At the upper end of a solar cleaning beam, two gear cases stand apart with a gearmotor between them, and a sheet hood covers the lot; this part ties the cases together and holds the hood's sides. Taking y outward from the table's upper edge, z up from the module frames and x from the beam's middle, the cases' outer faces lie at y = 98 with M6 threads at x = ±170, z = 78 and 110. The hood's inner faces are at x = ±256.5 and take M5 screws at (y 151, z 110) and (y 284, z -28), the gearmotor reaches out over the middle with its underside at z = 89, and a storm pushes each hood side with about 45 N. One per machine, 300 a year.

The hood needs fixing points up to 186 mm beyond the gear cases, on both sides. I fold a wide U from 3 mm 5052: a web across both cases, and an arm along each hood side. It is laser-cut and anodised.

The web lies on the cases' outer faces and takes two M6 screws in each. At its ends it is 61 mm high, from z = 62 to 123, to cover both screws. Between the cases it drops to 22 mm, with its top at z = 84, which passes 5 mm under the gearmotor.

Each arm runs level past the first hood screw and then slopes down to the second, at z = -28. The arms lie flat against the hood's sheet, so the screws pull metal onto metal. Pressed-in M5 nuts go into 6.4 mm holes, because nobody can hold a loose nut once the hood is on.

CAD program (FreeCAD, mm):

```python
"""Hood stay. Ties the two gear cases together and carries the upper hood's sides. y = 0 is the upper module edge."""

import math
import FreeCAD as App
import Part
from FreeCAD import Vector

X, Y, Z = Vector(1, 0, 0), Vector(0, 1, 0), Vector(0, 0, 1)
SIDES = (-1, 1)
SKIN = 1.5
DECK = 2
SHEET = 3
STRONG = 5
PLATE = 10
BEND_R = {SKIN: 2, DECK: 2, SHEET: 4, STRONG: 7.5}
CLEAR = {3: 3.4, 4: 4.5, 5: 5.5, 6: 6.6, 8: 9, 10: 11, 12: 13.5}
CLINCH = {4: (5.4, 7.9, 2), 5: (6.4, 8.7, 2), 6: (8.7, 11, 4)}  # hole, body, height
WHEEL_D = 120
BEAM_HALF = 258
PLATE_GAP = 7
PLATE_FACE = PLATE_GAP + PLATE
SCREW_Z = 110
ARCH_Y = (140, 185)
STAY_SCREWS = ((151, SCREW_Z), (284, -28))
RUNNER_X = 210
UPRIGHT_Y = WHEEL_D / 2
APEX_OFF = UPRIGHT_Y - PLATE_FACE
GEARS_Y = (-APEX_OFF, 38)
STAY_BOLTS = ((40, 78), (40, 110))
STAY_Z = (62, 84, 123)


def outline(points):
    return Part.Face(Part.makePolygon([*points, points[0]]))


def folded(half, y, tip, z, t):
    """The section of a sheet folded to a U: its outer faces lie at x = -half, y and x = half."""
    inner, outer = BEND_R[t], BEND_R[t] + t
    cx, cy = half - outer, y + outer

    def line(a, b):
        return Part.LineSegment(Vector(*a, z), Vector(*b, z)).toShape()

    def bend(side, r):
        k = r * math.sqrt(0.5)
        return Part.Arc(
            Vector(side * (cx + r), cy, z),
            Vector(side * (cx + k), cy - k, z),
            Vector(side * cx, cy - r, z),
        ).toShape()

    edges = [
        line((-half, tip), (-half, cy)),
        bend(-1, outer),
        line((-cx, y), (cx, y)),
        bend(1, outer),
        line((half, cy), (half, tip)),
        line((half, tip), (half - t, tip)),
        line((half - t, tip), (half - t, cy)),
        bend(1, inner),
        line((cx, y + t), (-cx, y + t)),
        bend(-1, inner),
        line((t - half, cy), (t - half, tip)),
        line((t - half, tip), (-half, tip)),
    ]
    return Part.Face(Part.Wire(edges))


def holes(d, depth, points, axis):
    return [Part.makeCylinder(d / 2, depth, p, axis) for p in points]


STAY_BOLT_AT = [(s * (RUNNER_X - x), z) for s in SIDES for x, z in STAY_BOLTS]
STAY_Y = UPRIGHT_Y + GEARS_Y[1]

half, (low, waist, high), (end, foot) = BEAM_HALF - SKIN, STAY_Z, STAY_SCREWS[1]
stay = folded(half, STAY_Y, end + 15, foot - 14, SHEET).extrude(Z * (high - foot + 14))

# the side outline runs 1 mm past the sheet at the back and at both sides
side = [(STAY_Y - 1, low), (ARCH_Y[0] + 12, low), (end - 18, foot - 14), (end + 15, foot - 14), (end + 15, foot + 14), (ARCH_Y[0] + 28, high), (STAY_Y - 1, high)]
stay = stay.common(outline([Vector(-half - 1, y, z) for y, z in side]).extrude(X * (2 * half + 2)))

notch = [(145, waist), (160, high + 1), (-160, high + 1), (-145, waist)]
cutters = [outline([Vector(x, STAY_Y, z) for x, z in notch]).extrude(Y * SHEET)]
cutters += holes(CLEAR[6], SHEET, [Vector(x, STAY_Y, z) for x, z in STAY_BOLT_AT], Y)
cutters += holes(CLINCH[5][0], 2 * half, [Vector(-half, y, z) for y, z in STAY_SCREWS], X)

result = stay.cut(cutters)
Part.show(result)
```
